A toy excavator runs on four small rollers, two in each track, so we need 400,000 a year. Each is trapped between the two halves of its track when they are closed.

The roller's axis lies 3.5 mm inside the track's running surface. The slot for it is 3.2 mm wide and 11.6 mm long, centred on the halves' seam. On each side a blind hole, 2.9 mm at its mouth and slightly tapered, runs to 7.5 mm from the seam. Beside one roller in each track, the floor of a round socket in the track's inner half stands only 1.3 mm from the seam and reaches to 2.7 mm from the roller's axis.

The roller should lift the track 1 to 3 mm off the table and turn freely without oil. A child leaning on the excavator with 67 N puts about 17 N on each. It is used indoors, on tables and floors.

A separate steel axle would mean another piece to load at the bench, so disc and axle are one moulding. The disc is 11 mm across and stands 2 mm out of the track. At 2.6 mm wide it has 0.3 mm of play on each side of its slot. The roller beside the socket has none on that side when centred, but it can shift 0.3 mm the other way, so it still turns.

The pins are 2.6 mm across and the whole piece is 8.6 mm long. That leaves at least 0.2 mm of play in the tapered holes, so it spins dry. With 17 N on the roller, each pin takes 8.5 N near its end, where the tapered hole is narrowest, about 2.7 mm from the disc. That gives 23 N·mm on a section of 1.73 mm³, or 13 MPa, which ABS carries easily.

The piece is the same on both sides of its middle plane. A plain two-plate injection mould parts there, and the roller can go in either way round. The disc's edges are rounded by 0.7 mm.

The part in FreeCAD (millimetres):

```python
"""Roller."""

import FreeCAD as App
import Part
from FreeCAD import Vector

LEAD = 0.3
ROLLER_D = 11.0
ROLLER_W = 2.6
ROLLER_PIN_D = 2.6


def rims(shape):
    return [e for e in shape.Edges if isinstance(e.Curve, Part.Circle)]


roller = Part.makeCylinder(ROLLER_D / 2, ROLLER_W, Vector(0, 0, -ROLLER_W / 2))
roller = roller.makeFillet(0.7, rims(roller))

pin = Part.makeCylinder(ROLLER_PIN_D / 2, 2 * 4.3, Vector(0, 0, -4.3))
pin = pin.makeChamfer(LEAD, rims(pin))

result = roller.fuse(pin).removeSplitter()
Part.show(result)
```
